A bare circuit board needs protection from fingers and dropped screws. It is 150 x 100 x 1.6 mm and stands on 10 mm spacers on an upright aluminium plate under the truck's hood. Plugs sit along both 150 mm edges, which face up and down, and their cables leave that way. Leave 25 mm free above the board's face.

Sideways there is 105 mm from the board's middle to the next unit on one side, and as much to the plate's edge on the other. The board warms up a little, and air should pass over it. The cover must come off with the plate in the truck. We build 40 trucks a year, one cover each.

Cables and warm air both go up and down, so the cover is a hat with two closed sides and a pierced flap at each end. It is laser-cut from 1.5 mm 5052 aluminium and bent six times, which needs no tool at 40 a year; this alloy takes the tight 1.5 mm bends.

Inside it is 158 mm wide, 4 mm clear of the board on each side, and 42 mm high. The board's face lies at 11.6 mm, so 30 mm stays free above it. Its sides are 112 mm long and overhang the plug edges by 6 mm; with the flaps it is 118 mm long.

Open ends would let a finger in at either end, and a dropped screw at the upper one, through the 30 mm in front of the board or the 10 mm behind it. So the front has a flap at each end, 154 mm wide and bent back to 2 mm from the plate. The flaps' bends begin where the sides end, so the corners need no relief cuts. In each flap 75 holes of 3 mm, 530 mm² in all, let the air through.

Each plug has a slot for its cables, 20 mm deep from the flap's free edge, so the cover still comes off forward with the cables in place. Where a plug has several cables, they lie one in front of the other; the most is four of 4 mm, which take 16 mm. All slots but one are 1 mm wider than the cable. That makes 7 mm at most at the lower end, too narrow for a finger, and 5 mm at the upper end, where an M3 screw's 5.5 mm head can't drop through.

The exception is the 7 mm cable to the forks, at the upper end. An 8 mm slot would let the screw through, so a patch of 1 mm rubber, 24 x 22 mm, is glued on top of the flap over this slot, and slit in line with it. The slot is 10 mm wide, which leaves room for the cable and the slit's two folded lips, 9 mm together.

The feet turn outward to 97 mm from the middle, 8 mm short of the neighbouring unit. Two 3.4 mm holes at opposite corners take M3 screws from the front. Two are enough for a cover that carries nothing.

The part in CadQuery (millimetres):

```python
"""Controller cover. A hat, with flaps above and below that are slotted for the cables and pierced for the air.
Drawn lying down: the plate's face is at z = 0, the board's middle at x = y = 0, and +y points up in the truck."""

import cadquery as cq

BOARD = (150, 100, 1.6)
BOARD_COVER_H = 42
CLEAR = {3: 3.4, 4: 4.5, 5: 5.5, 6: 6.6, 8: 9, 10: 11, 12: 13.5, 16: 17.5, 20: 22}

COVER_T = 1.5
COVER_SCREWS = [(s * (BOARD[0] / 2 + 14), s * 30) for s in (-1, 1)]
FLAP_W, FLAP_GAP, SLOT_DEEP = 154, 2, 20  # the gap is between flap and plate
CABLE_SLOTS = {  # in the lower (-1) and the upper flap (1): place along the board, width
    -1: [(54, 7), (34, 6), (15, 4), (-3, 5), (-21, 6), (-47, 5)],
    1: [(54, 5), (34, 5), (14, 4), (-50, 10)]}  # a slit rubber patch is glued over the 10 mm slot
AIR_HOLE, AIR_HOLES = 3, [(6 * k, z) for z in (26, 31, 36) for k in range(-12, 13)]

t, half, foot, length = COVER_T, BOARD[0] / 2 + 4, BOARD[0] / 2 + 22, BOARD[1] / 2 + 6
end = length + t  # the flaps' inside; their bends begin where the sides end

# half of the hat's section, from the middle of the front out to the foot and back
hat = (
    cq.Workplane("XZ")
    .moveTo(0, BOARD_COVER_H)
    .hLineTo(half - t)
    .tangentArcPoint((t, -t))
    .vLineTo(2 * t)
    .tangentArcPoint((2 * t, -2 * t))
    .hLineTo(foot)
    .vLineTo(t)
    .hLineTo(half + 2 * t)
    .tangentArcPoint((-t, t))
    .vLineTo(BOARD_COVER_H - t)
    .tangentArcPoint((-2 * t, 2 * t))
    .hLineTo(0)
    .close()
    .extrude(length, both=True)
    .mirror("YZ", union=True)
)

# the upper flap with its strip of the front, and its mirror image
flaps = (
    cq.Workplane("YZ")
    .moveTo(0, BOARD_COVER_H)
    .hLineTo(length)
    .tangentArcPoint((t, -t))
    .vLineTo(FLAP_GAP)
    .hLineTo(end + t)
    .vLineTo(BOARD_COVER_H - t)
    .tangentArcPoint((-2 * t, 2 * t))
    .hLineTo(0)
    .close()
    .extrude(FLAP_W / 2, both=True)
    .mirror("XZ", union=True)
)

cover = hat.union(flaps)
cover = cover.cut(cq.Workplane("XY").pushPoints(COVER_SCREWS).circle(CLEAR[3] / 2).extrude(t))

for s, slots in CABLE_SLOTS.items():
    for x, width in slots:
        slot = cq.Workplane("XY", origin=(x, s * (end + t / 2), 0)).box(
            width, 2 * t, FLAP_GAP + SLOT_DEEP, centered=(True, True, False)
        )
        cover = cover.cut(slot)

# the air holes go through both flaps
cover = cover.cut(
    cq.Workplane("XZ").pushPoints(AIR_HOLES).circle(AIR_HOLE / 2).extrude(end + 2 * t, both=True)
)

result = cover
```
